- Outer skin of the control panel on a bench incubator. Gloved users press five keys through it and read two red displays behind it; nothing else may show through.
- Datum: x across the panel, y up its slope, z outward from the seat.
- Seat: a double-sided adhesive sheet, its top at z = 0. Outline corners (x, y, radius): (0, -38.2, 34), (±34.4, -5, 3), (±33, 13, 2.5), (0, 20.8, 118).
- Sheet openings: 28.6 x 7.8 mm at (0, ±6) for the displays; 11.2 mm round at (0, -16.7) and (±23, ±6) for the keys.
- A 3.5 mm switch button stands in the middle of each round opening, its top at z = 0.05. It moves 0.25 mm and must be free at rest.
- Finger load: 4.5 N at full stroke.
- Spilled samples and wiping with 70% ethanol; no liquid may pass.
- 3,000 a year.

Liquid must stay out while five switches are worked from outside, so the panel is one unbroken film that bends at the keys.

- **Material and process:** clear polycarbonate film, 0.254 mm, embossed warm, then trimmed. It shows the displays and is thin enough to flex; twice the thickness would be eight times as stiff in bending. Ink goes on the back, out of reach of wiping, and leaves two clear windows.
- **Outline:** the same as the adhesive sheet's, so no edge overhangs unbonded and no adhesive lies bare. Along the edge, the bond is narrowest outside the lower side keys, at about 1.6 mm.
- **Keys:** a flat film would rest on the buttons, which stand 0.05 mm proud. Each key is therefore a pillow raised 0.3 mm, which leaves 0.25 mm of play. A full press is 0.25 + 0.25 = 0.5 mm.
- **Pillow shape:** 10 mm across at the foot and 9.2 mm on top, for gloved fingers. About 0.7 mm of flat film round its underside is free of adhesive and can flex.

Flex life and repeated ethanol wiping remain to be tested.

The model, in build123d:

```python
"""Overlay. One unbroken clear film. The ink on its back, which hides all but the displays, is left off."""

from build123d import *

OVERLAY = [(0, -38.2, 34), (34.4, -5, 3), (33, 13, 2.5), (0, 20.8, 118), (-33, 13, 2.5), (-34.4, -5, 3)]  # corners and their radii
FILM = 0.254
ROW_Y, KEY_X, START_Y = 6, 23, -16.7
KEYS = [(0, START_Y), (-KEY_X, ROW_Y), (KEY_X, ROW_Y), (-KEY_X, -ROW_Y), (KEY_X, -ROW_Y)]
KEY_D = 10
PILLOW_H = 0.3


def rounded(corners):
    """A face from corners (x, y, radius)."""
    with BuildSketch() as face:
        with BuildLine():
            FilletPolyline([c[:2] for c in corners], radius=[c[2] for c in corners], close=True)
        make_face()
    return face.sketch


def turned(*profile):
    """A body of revolution about z from points (r, z)."""
    with BuildPart() as body:
        with BuildSketch(Plane.XZ):
            Polygon(*profile, align=None)
        revolve(axis=Axis.Z)
    return body.part


def pillow(skin=0):
    """The embossing of a key: its underside, or with skin its top."""
    r = KEY_D / 2 - 0.1 + 0.4 * skin
    return turned((0, skin), (r, skin), (r - 0.4, PILLOW_H + skin), (0, PILLOW_H + skin))


with BuildPart() as overlay:
    with BuildSketch():
        add(rounded(OVERLAY))
    extrude(amount=FILM)
    with Locations(KEYS):
        add(pillow(FILM))
        add(pillow(), mode=Mode.SUBTRACT)

result = overlay.part
```
